We need the soft seal for a DN65 butterfly valve that must shut drop-tight at 16 bar from either side. It should also seal against both pipe flanges, so that no gaskets are needed.
- Liquid: water or light oil, 5 to 70 °C. Surroundings: -10 to 50 °C.
- Body: a rib 30 mm wide with a 73 mm bore, and on each side a counterbore of 88 mm, 8 mm deep. The body is 46 mm wide, and the flanges clamp down to it.
- Disc: 64 mm across a rim rounded to 1.5 mm. Its hub is 19 mm in diameter and ends 30.5 mm above and below the pipe's axis.
- Stem: square to the pipe, 13.96 mm thick above the disc and 11.96 mm below.
- Turning the disc out of the seat may take about 20 Nm.
- Life: 50 openings a day for ten years, some 180,000.
- Yearly number: 6,000.

NBR suits both water and light oil at these temperatures, and compression moulding forms the whole ring in one piece.

The 63 mm bore gives the 64 mm disc 0.5 mm of squeeze all round. Where the stem passes, the round bore gives way to two flats, 29.8 mm from the axis. The hub's ends press 0.7 mm into them. The stem holes are 13 and 11 mm, so they grip the stem by about 0.5 mm a side.

The section is a channel that hooks over the body's rib. It is 48 mm wide, 1 mm proud of the body on each face, and so acts as the flange gasket. Clamping displaces π × (44² - 31.5²) × 1 = 3.0 cm³ at each lip. Rubber can't be compressed into less volume, so the lip's outside slopes in by 2.4 mm towards the rib, which leaves about 2.9 cm³. The rounded bore edge gives the rest.

CAD program (build123d, mm):

```python
"""Seat."""

from math import radians, tan
from build123d import *

CUT = Mode.SUBTRACT
SIDES = (1, -1)
RING_R, RING_W, RIB_R, RIB_W = 51.5, 46, 36.5, 30  # EN 558 series 20
SEAT_R, BORE_R, SEAT_W, SEAT_FLAT = 44, 31.5, RING_W + 2, 29.8  # the lips are the flange gaskets
LIP_RELIEF = 2.4  # room behind each lip for the rubber that the flanges displace
SQUEEZE = 0.5
HUB_D = 19
STEM_D = 14
FOOT_D = 12


def revolved(points, on=Plane.XY, mode=Mode.ADD):
    """Revolves a closed (radius, height) outline about the normal of a plane."""
    with BuildSketch(Plane(on.origin, on.x_dir, -on.y_dir)) as half:
        Polygon(*points, align=None)
    revolve(half.sketch, Axis(on.origin, on.z_dir), mode=mode)


def turned(profile, on=Plane.XY, mode=Mode.ADD):
    revolved([(0, profile[0][1]), *profile, (0, profile[-1][1])], on, mode)


def boss(on, d, height, draft=0, mode=Mode.ADD):
    """A round boss or pocket that narrows away from its plane."""
    turned([(d / 2, 0), (d / 2 - abs(height) * tan(radians(draft)), height)], on, mode)


def rounded(points):
    """A polygon of (x, y, corner radius)."""
    with BuildSketch() as shape:
        Polygon(*[p[:2] for p in points], align=None)
        for x, y, r in points:
            if r:
                fillet(shape.vertices().sort_by_distance((x, y, 0))[0], r)
    return shape.face()


with BuildPart() as part:
    half = [(RIB_R, RIB_W / 2, 0), (SEAT_R - LIP_RELIEF, RIB_W / 2, 0), (SEAT_R, SEAT_W / 2, 0.5), (BORE_R, SEAT_W / 2, 2.5)]
    with BuildSketch():
        add(rounded(half + [(r, -y, edge) for r, y, edge in half[::-1]]))
    revolve(axis=Axis.Y)
    for s in SIDES:  # flats seal on the hub's ends
        turned([(HUB_D / 2 + 1, s * SEAT_FLAT), (HUB_D / 2 + 6, s * (BORE_R + 0.5))])
    for s, d in zip(SIDES, (STEM_D, FOOT_D)):
        boss(Plane.XY, d - 2 * SQUEEZE, s * RING_R, mode=CUT)

result = part.part
```
